Please design the structural middle of a micro servo, 30,000 a year. It carries the motor, gear pins and lower output bearing, and takes away the motor's heat: 5.4 W in short lifts, 1.3 W holding.

Datum: centre of the servo's underside, z up, in mm.
- Covers meet it at z = 6.5 and z = 20. Each enters by 0.4 and presses on a gasket 1.0 high, which is held by four pegs, 2.06 across and 0.6 long, round the case screws.
- Motor: 10 across, front face at z = 16.8, axis (−8.3, −0.45), nose 3.5 across.
- Bearing 6 × 2.5: axis (7.2, 0), top at z = 17.8. Gears run above that level.
- Pins: 1.5 across at (0.2, 0), foot at z = 14.9; 1.0 across at (−5.71, 2.58), foot at z = 16.8.
- Potentiometer: 9 square under the bearing, top at z = 14.8.
- Board: top at z = 11.5, M2 screws at (0.1, ±3.4).
- Case screws: 1.4 across at (±12.8, ±5).
- Lead grommet: 5.15 wide and up to z = 9.3 when free, squeezed into a notch 5 wide, up to z = 9.15, at the +x end.

The chassis opening is 29.5 × 13.9. Expect spray.

The case has to conduct heat and hold pressed pins true, so it is 6061-T6, milled from bar from below and above and then anodised with the seats of the pins and the bearing plugged, because the film would narrow them by about 0.01 and double their press. At 29 × 13.4 it clears the opening by 0.5 each way.

A deck between z = 13.8 and 17.8 separates gears from electronics. The main pin is pressed 2.9 deep into it. Over the motor only 1.0 remains, so the first pin needs support at its top as well. The motor stands in a close 10.05 bore, which passes its heat to the walls.

Each seam has a rebate 1.2 deep. With 0.4 of cover in it, the gasket is left 0.8, a squeeze of 20%. Two posts at the end of the bay carry the board, and the potentiometer gets its own pocket above.

Four grooves round each end, 1 wide and 0.55 deep, add cooling surface. They leave about 0.6 of wall beside the motor.

The part in CadQuery (millimetres):

```python
"""Middle case."""

import math
import cadquery as cq

LENGTH, WIDTH, CORNER = 29, 13.4, 0.8
LOWER_SEAM, UPPER_SEAM = 6.5, 20
WALL = 1
ROOM_DIAGONAL = 16  # x + y along the corner blocks that take the screws
SCREW_X, SCREW_Y = 12.8, 5
SCREWS = [(sx * SCREW_X, sy * SCREW_Y) for sx, sy in ((1, 1), (-1, 1), (-1, -1), (1, -1))]
OUTPUT_X, PIN_X = 7.2, 0.2
MOTOR_AXIS = (-8.3, -0.45)  # off the centre plane, to make room for the gear on the first pin
RIM, REBATE, REBATE_CORNER = 0.5, 1.2, 1
PEG_SEAT = 1.98
PEG_SEAT_H = 0.7
LEDGE = 1.1  # from the outside to the pockets of the middle case
GROOVE_Z, GROOVE_W, GROOVE_PITCH, GROOVE_DEPTH = 9.6, 1, 2.1, 0.55
GROOVE_SHORT, GROOVE_STAGGER, GROOVE_COUNT, GROOVE_CUTTER = 3.5, 3.1, 4, 6
DECK, CEILING, BAY_X, POCKET_CORNER = 17.8, 13.8, -2.3, 1.7
POST_X, POST_GAP = 2.3, 3.5  # two posts at the bay's end carry the board
SCREW_HOLE, SHAFT_HOLE, PIN_PRESS = 1.6, 4, 0.01
NOSE_D, NOSE_PLAY = 3.5, 0.02  # the motor's nose centres it in the deck
SEAT_LEAD, SEAT_LEAD_H = 0.12, 0.2  # 60 degree lead-in of the seats
NOTCH_W, NOTCH_TOP = 5, 9.15
FIRST_CENTRES, SECOND_CENTRES = 3.98, 6.45
MOTOR_TO_PIN = math.dist(MOTOR_AXIS, (PIN_X, 0))
FIRST_PIN_ANGLE = math.degrees(math.asin(-MOTOR_AXIS[1] / MOTOR_TO_PIN)
                               + math.acos((FIRST_CENTRES**2 + MOTOR_TO_PIN**2 - SECOND_CENTRES**2) / (2 * FIRST_CENTRES * MOTOR_TO_PIN)))
FIRST_PIN = (MOTOR_AXIS[0] + FIRST_CENTRES * math.cos(math.radians(FIRST_PIN_ANGLE)), MOTOR_AXIS[1] + FIRST_CENTRES * math.sin(math.radians(FIRST_PIN_ANGLE)))
FIRST_PIN_D = 1
MAIN_PIN_D = 1.5
MAIN_PIN_Z = 14.9
LOWER_BEARING_D, LOWER_BEARING_Z = 6, DECK - 2.5  # MR62
LOWER_SEAT = LOWER_BEARING_D - 0.01  # N7
MOTOR_D = 10
MOTOR_FACE = 16.8
MOTOR_PLAY = 0.05
POT_W = 9
POT_H = 2.2
POT_FOOT = 1.1
POT_PLAY = 0.3
POT_END_PLAY = 0.1
BOARD_TOP = 11.5
POT_TOP = BOARD_TOP + POT_FOOT + POT_H
BOARD_SCREWS = [(0.1, y) for y in (-3.4, 3.4)]
BOARD_SCREW_D = 2
BOARD_SCREW_PITCH = 0.4
BOARD_TAP_L = 3.9
BOARD_DRILL_L = 4.6


def level(z):
    return cq.Workplane("XY", origin=(0, 0, z))


def room_corners(inset, start=None):
    """The inside of the case, clear of the four screws; with start, only what lies beyond that x."""
    x, y = LENGTH / 2 - inset, WIDTH / 2 - inset
    diagonal = ROOM_DIAGONAL - (inset - WALL)
    half = [(diagonal - y, -y), (x, x - diagonal), (x, diagonal - x), (diagonal - y, y)]
    other = [(-a, -b) for a, b in half] if start is None else [(start, y), (start, -y)]
    return half + other


def room(inset, start=None):
    outline = cq.Wire.makePolygon([cq.Vector(x, y, 0) for x, y in room_corners(inset, start)], close=True)
    return cq.Sketch().face(outline).vertices().fillet(POCKET_CORNER)


def rounded_rect(length, width, corner):
    return cq.Sketch().rect(length, width).vertices().fillet(corner)


def rebate(play=0):
    return rounded_rect(LENGTH - 2 * (RIM + play), WIDTH - 2 * (RIM + play), REBATE_CORNER - play)


def groove_ends(k):
    """Where the cutter's centre starts and stops on the two sides, for the k-th groove from the top."""
    run_out = math.sqrt(GROOVE_DEPTH * (GROOVE_CUTTER - GROOVE_DEPTH))
    short = LENGTH / 2 - GROOVE_SHORT + run_out
    y = WIDTH / 2 - GROOVE_DEPTH + GROOVE_CUTTER / 2
    return (short - k * GROOVE_STAGGER, -y), (short, y)


def groove_level(k):
    return GROOVE_Z + (GROOVE_COUNT - 1 - k) * GROOVE_PITCH


def groove(k):
    start, end = groove_ends(k)
    r = GROOVE_CUTTER / 2
    x, y = LENGTH / 2 - GROOVE_DEPTH, WIDTH / 2 - GROOVE_DEPTH
    return (
        level(groove_level(k))
        .moveTo(start[0] - r, start[1])
        .threePointArc((start[0] - r * math.sqrt(0.5), start[1] + r * math.sqrt(0.5)), (start[0], -y))
        .lineTo(x - CORNER, -y)
        .tangentArcPoint((x, -y + CORNER), relative=False)
        .lineTo(x, y - CORNER)
        .tangentArcPoint((x - CORNER, y), relative=False)
        .lineTo(end[0], y)
        .tangentArcPoint((end[0] - r, end[1]), relative=False)
        .lineTo(LENGTH, end[1])
        .lineTo(LENGTH, start[1])
        .close()
        .extrude(GROOVE_W)
    )


def notch(x):
    """The grommet's notch, which flares at its mouth."""
    side = NOTCH_W / 2
    half = [(side + SEAT_LEAD, LOWER_SEAM), (side, LOWER_SEAM + SEAT_LEAD_H), (side, NOTCH_TOP)]
    return (
        cq.Workplane("YZ", origin=(x, 0, 0))
        .polyline(half + [(-y, height) for y, height in reversed(half)])
        .close()
    )


case = level(LOWER_SEAM).rect(LENGTH, WIDTH).extrude(UPPER_SEAM - LOWER_SEAM).edges("|Z").fillet(CORNER)

# Cooling grooves round both ends: short on the left of each side, staggered on the right
for k in range(GROOVE_COUNT):
    cutter = groove(k)
    case = case.cut(cutter).cut(cutter.rotate((0, 0, 0), (0, 0, 1), 180))

# Both rebates, with their lead-ins
for seam, way in ((UPPER_SEAM, -1), (LOWER_SEAM, 1)):
    case = case.cut(level(seam).placeSketch(rebate()).extrude(way * REBATE))
    lead_in = rebate().moved(cq.Location(cq.Vector(0, 0, way * SEAT_LEAD_H)))
    case = case.cut(level(seam).placeSketch(rebate(-SEAT_LEAD), lead_in).loft(ruled=True))

# From above: gear pocket, and the seats of the lower bearing, the pins and the motor's nose
case = case.cut(level(DECK).placeSketch(room(LEDGE)).extrude(UPPER_SEAM - DECK))
case = (
    case.copyWorkplane(level(DECK))
    .pushPoints([(OUTPUT_X, 0)])
    .cboreHole(SHAFT_HOLE, LOWER_SEAT, DECK - LOWER_BEARING_Z, DECK - CEILING)
    .pushPoints([(PIN_X, 0)])
    .cskHole(MAIN_PIN_D - PIN_PRESS, MAIN_PIN_D + 2 * SEAT_LEAD, 60, DECK - MAIN_PIN_Z)
    .pushPoints([FIRST_PIN])
    .cskHole(FIRST_PIN_D - PIN_PRESS, FIRST_PIN_D + SEAT_LEAD, 60, DECK - MOTOR_FACE)
    .pushPoints([MOTOR_AXIS])
    .hole(NOSE_D + NOSE_PLAY, DECK - MOTOR_FACE)
)
case = case.cut(
    cq.Workplane(obj=cq.Solid.makeCone(
        LOWER_SEAT / 2, LOWER_SEAT / 2 + SEAT_LEAD, SEAT_LEAD_H, cq.Vector(OUTPUT_X, 0, DECK - SEAT_LEAD_H), cq.Vector(0, 0, 1)
    ))
)

# From below: electronics bay with the board's two posts, potentiometer pocket, motor bore and the grommet's notch
case = case.cut(level(LOWER_SEAM).placeSketch(room(LEDGE, start=BAY_X)).extrude(BOARD_TOP - LOWER_SEAM))
case = case.cut(level(BOARD_TOP).placeSketch(room(LEDGE, start=POST_X)).extrude(CEILING - BOARD_TOP))
case = case.cut(
    level(BOARD_TOP)
    .placeSketch(rounded_rect(OUTPUT_X - BAY_X, POST_GAP, POCKET_CORNER))
    .extrude(CEILING - BOARD_TOP)
    .translate(((BAY_X + OUTPUT_X) / 2, 0, 0))
)
case = case.cut(
    level(CEILING)
    .placeSketch(rounded_rect(POT_W + POT_PLAY, POT_W + POT_PLAY, POCKET_CORNER))
    .extrude(POT_TOP + POT_END_PLAY - CEILING)
    .translate((OUTPUT_X, 0, 0))
)
case = case.cut(level(BOARD_TOP).pushPoints(BOARD_SCREWS).circle(BOARD_SCREW_D / 2).extrude(BOARD_TAP_L))
case = case.cut(level(BOARD_TOP).pushPoints(BOARD_SCREWS).circle((BOARD_SCREW_D - BOARD_SCREW_PITCH) / 2).extrude(BOARD_DRILL_L))
radius = (MOTOR_D + MOTOR_PLAY) / 2
case = case.cut(level(LOWER_SEAM + REBATE).pushPoints([MOTOR_AXIS]).circle(radius).extrude(MOTOR_FACE - LOWER_SEAM - REBATE))
case = case.cut(
    cq.Workplane(obj=cq.Solid.makeCone(
        radius + SEAT_LEAD, radius, SEAT_LEAD_H, cq.Vector(*MOTOR_AXIS, LOWER_SEAM + REBATE), cq.Vector(0, 0, 1)
    ))
)
case = case.cut(notch(LENGTH / 2).extrude(3 * LEDGE, both=True))

# Screw holes, with the seats of the gaskets' pegs
case = case.copyWorkplane(level(UPPER_SEAM - REBATE)).pushPoints(SCREWS).cboreHole(SCREW_HOLE, PEG_SEAT, PEG_SEAT_H)
case = case.cut(level(LOWER_SEAM + REBATE).pushPoints(SCREWS).circle(PEG_SEAT / 2).extrude(PEG_SEAT_H))

result = case
```
